At the minus end of an AA cell, in both a toy and its remote, a coil spring needs something to stand on that also takes the current out to a lead. Depths are from the battery door's outer face. The ABS box has a slot in its end wall, 10 mm wide at the floor and 0.4 mm deep, running down to 16.3 mm. Two lips of the box, 8 mm apart at the floor, stand in front of the slot's edges, keep a plate from tipping out toward the cell and leave the middle open for the spring. The door's underside is at 1.4 mm. A 3 mm wide opening leads on through the floor, and the space behind ends at 20.5 mm. The spring, 4.6 mm across, is soldered on at 8.9 mm and pushes with up to 4.6 N against the wall. The current is about 0.5 A, with 1.4 A peaks. The part must stay put when cells are changed. Together the two places need 400,000 a year.

The wall behind takes the spring's push, so the part can be flat. It is stamped from 0.2 mm strip, which slides into the 0.4 mm slot, and is nickel-plated to take solder and keep a clean surface.

The plate is 10 mm wide and runs from 1.6 to 16.3 mm deep, just under the door and down to the slot's floor. That leaves the spring a flat seat with metal on every side.

What holds it is a barb on each edge near the bottom, 0.2 mm proud. It slopes on the way in and is steep on the way out, so it bites into the ABS when a cell drags on the spring. Hard spring steel keeps that corner sharp.

A 2.4 mm tag passes through the opening and ends at 20 mm, 0.5 mm short of the space behind. A 1 mm hole near its end takes the lead for soldering. Everything is cut in one plane, so the press tool needs no bending step.

The model, in CadQuery:

```python
"""Spring contact."""

import cadquery as cq

BOX_DEPTH = 16.3
CONTACT_T, CONTACT_W, CONTACT_TOP, TAG_W, TAG_END = 0.2, 10, 1.6, 2.4, 20
TAG_HOLE, BARB = (1.2 - TAG_END, 1), [(-13, 0), (-13.3, 0.2), (-15, 0)]  # the barb bites into its slot


def flipped(points):
    return [(-p[0], *p[1:]) for p in reversed(points)]


def make_spring_contact():  # at minus
    """A contact in the flat of its strip: y = 0 is the door's face."""
    half = CONTACT_W / 2
    barb = [(half + proud, y) for y, proud in BARB]
    side = [
        (half, -CONTACT_TOP),
        *barb,
        (half, -BOX_DEPTH),
        (TAG_W / 2, -BOX_DEPTH),
        (TAG_W / 2, -TAG_END),
    ]
    return (
        cq.Workplane("XY")
        .polyline(side + flipped(side))
        .close()
        .moveTo(0, TAG_HOLE[0])
        .circle(TAG_HOLE[1] / 2)
        .extrude(CONTACT_T)
    )


result = make_spring_contact()
```
